- Seven of these lie across a lift platform and carry a pack of boards, 3600 x 1220 mm and up to 3000 kg.
- Pitch along the platform: 597 mm.
- A forklift sets the pack down from the side, its forks parallel to these parts. The forks need about 80 mm of height below the pack and 400 mm between neighbours.
- Platform: 1260 mm wide, with a 2.3 mm deck over two side beams 60 mm wide along its edges. Ends must not stand out beyond it.
- Open ends must be closed against dust with push-in caps that have a 4 mm rim.
- 840 a year.

Forks first: a tube 100 mm high and 80 mm wide lifts the pack 100 mm off the deck and leaves 517 mm between neighbours.

Then strength. An inner bearer takes a sixth of the pack, 4.9 kN, spread over a span of about 1200 mm between the side beams. That is 0.74 kN m over 29.8 cm³, or 25 N/mm², and a sag of 0.35 mm. A 3 mm wall is therefore enough, and leaves a good margin for a pack set down hard on one bearer.

The length is 1252 mm, so that with a 4 mm cap rim at each end it comes out at the platform's 1260 mm. Standing the tube on its 80 mm side puts the greater height in the direction of the load. It is S235 hollow section, sawn square, welded to the deck and painted with it.

The model, in build123d:

```python
"""Bearer."""

import functools
from build123d import *

LIFT_Y = 630
BEARER = (100, 80, 3)
PLUG_T = 4
ALONG_Y = Plane.ZX


def piece(make):
    """Builds a piece once, and labels it with its function's name."""
    @functools.cache
    def built():
        return named(make.__name__[5:].replace("_", " ").capitalize(), make())
    return built


def named(name, part):
    return Part(part.wrapped, label=name)


def box_tube(size, length, way):
    """A length of hollow section, centred on the origin."""
    w, h, wall = size
    with BuildSketch(way) as section:
        RectangleRounded(w, h, 2 * wall)
        RectangleRounded(w - 2 * wall, h - 2 * wall, wall, mode=Mode.SUBTRACT)
    extrude(section.sketch, length / 2, both=True)


def sawn(stock, *sizes):
    """A plain length of stock."""
    with BuildPart() as length:
        stock(*sizes)
    return length.part


@piece
def make_bearer():
    return sawn(box_tube, BEARER, 2 * (LIFT_Y - PLUG_T), ALONG_Y)


result = make_bearer()
```
